- Spreads the load of one foot of an outdoor stand over a concrete slab.
- On top stands a steel foot: a flat collar 28 mm across, with a central spigot 12 mm across and 1.5 mm long. The collar's face must lie 4 mm above the slab.
- An M8 bolt passes down the centre into the slab and clamps foot and disc with 6 kN. The foot adds 320 N of weight.
- Pressure on the concrete: below 3 MPa.
- The foot is turned on the disc while the stand is levelled.
- Standing water, frost.
- Three per stand, 1,200 a year.

The pressure limit sets the diameter. At 58 mm, less the broken edge and the bolt hole, the area is 2,495 mm², and 6,320 N gives 2.5 MPa.

It is turned from stainless bar, grade 304: a disc that lies in water can't rely on paint, and the seat and outline come from one machine. 303 would miss the need: the sulphides that make it easy to turn also start pits in standing water, above all in the crevice under the disc. 304 is low in sulphur; it turns more slowly and with longer chips, which costs little on so plain a part.

- The thickness is 4 mm, as the foot's height demands.
- The seat is 12.2 mm across and 2 mm deep. The 1.5 mm spigot therefore hangs free by 0.5 mm, and the wide collar carries the load.
- The play of 0.2 mm lets the foot turn during levelling.
- An 8.5 mm hole clears the bolt.
- The upper rim is bevelled over its outer 4 mm, and the lower edge is broken by 0.5 mm.

The part in OpenSCAD (millimetres):

```openscad
// Foot disc, turned from stainless steel 304.

$fn = 180;

DISC_D = 58;
DISC_T = 4;
FOOT_SPIGOT = 12;
ANCHOR_BORE = 8.5;  // for the M8 bolt that clamps foot and disc to the slab
SEAT_DEPTH = 2;
eps = 0.01;

FOOT_DISC = [
    [DISC_D / 2 - 0.5, 0],
    [DISC_D / 2, 0.5],
    [DISC_D / 2, DISC_T - 1.5],
    [DISC_D / 2 - 4, DISC_T]
];

module foot_seat() {
    translate([0, 0, DISC_T - SEAT_DEPTH])
        cylinder(d = FOOT_SPIGOT + 0.2, h = SEAT_DEPTH + eps);
}

module anchor_hole() {
    translate([0, 0, -eps])
        cylinder(d = ANCHOR_BORE, h = DISC_T + 2 * eps);
}

difference() {
    rotate_extrude()
        polygon(concat([[0, 0]], FOOT_DISC, [[0, DISC_T]]));
    foot_seat();
    anchor_hole();
}
```
